Each arm joint reads its output angle from a small magnet on the end of a thin rod. Please design the piece that joins the two. With eight joints a robot, we need 96 a year.

Take the magnet's sensor-side face as zero. The magnet is a disc 6 mm in diameter and 2.5 thick, magnetised across. The rod is 3 mm in diameter and ends 2.9 mm from zero. It turns at up to 100°/s. Round it is the 14 mm hole of a fixed electric brake, whose steel face lies 0.9 mm from zero, and 6.7 mm from zero a hollow shaft spins at 2,000 rpm, which must not be touched.

The magnet has to run true to the rod and sit 1 mm off the sensor, set with a gauge at assembly. Nothing near it may disturb its field. Sealed, dry and up to motor temperature.

Trueness and a clean field settle this one. Aluminium 6061-T6 is non-magnetic and turns easily. Both seats are bored in one chucking, so they share an axis. The brake's steel lies evenly round the magnet, 4 mm off, so it weakens the field but should not turn it. Its coil has a field of its own, so on the first joint, hold the output still and compare the angle read with the brake on and off.

The piece is a sleeve 8 mm in diameter and 6 long, 0.7 mm short of the spinning shaft and 3 mm clear of the hole all round. The magnet's seat is 6.1 mm across and 2.5 deep, so the magnet ends flush and the gauge can rest on it. That leaves 0.05 mm a side for adhesive and a wall of 0.95 mm.

The rod's seat is 3.02 mm, a close slide. With the play in both seats the magnet still sits within 0.1 mm of the rod's axis. Such sensors commonly allow about 0.25 between magnet and sensor, so 0.15 is left for the rod and the board. The rod's seat is 3.5 mm long while the rod enters 3.1, so 0.4 mm stays free and the holder can be moved to the gauge before the adhesive sets. A set screw would need a cross hole, and so a second set-up.

CAD program (CadQuery, mm):

```python
"""Magnet holder. It is slid along the rod to a gauge that stands on the brake, and bonded there."""

import cadquery as cq

ROD_D = 3
MAGNET_D = 6
MAGNET_L = 2.5
HOLDER_D = 8
HOLDER_L = 6

ROD_SEAT = ROD_D + 0.02

holder = (
    cq.Workplane("XY")
    .circle(HOLDER_D / 2)
    .extrude(HOLDER_L)
    .faces("<Z or >Z")
    .edges()
    .chamfer(0.3)
    .faces("<Z")
    .workplane(origin=(0, 0, 0))
    .cboreHole(ROD_SEAT, MAGNET_D + 0.1, MAGNET_L)
)

result = holder
```
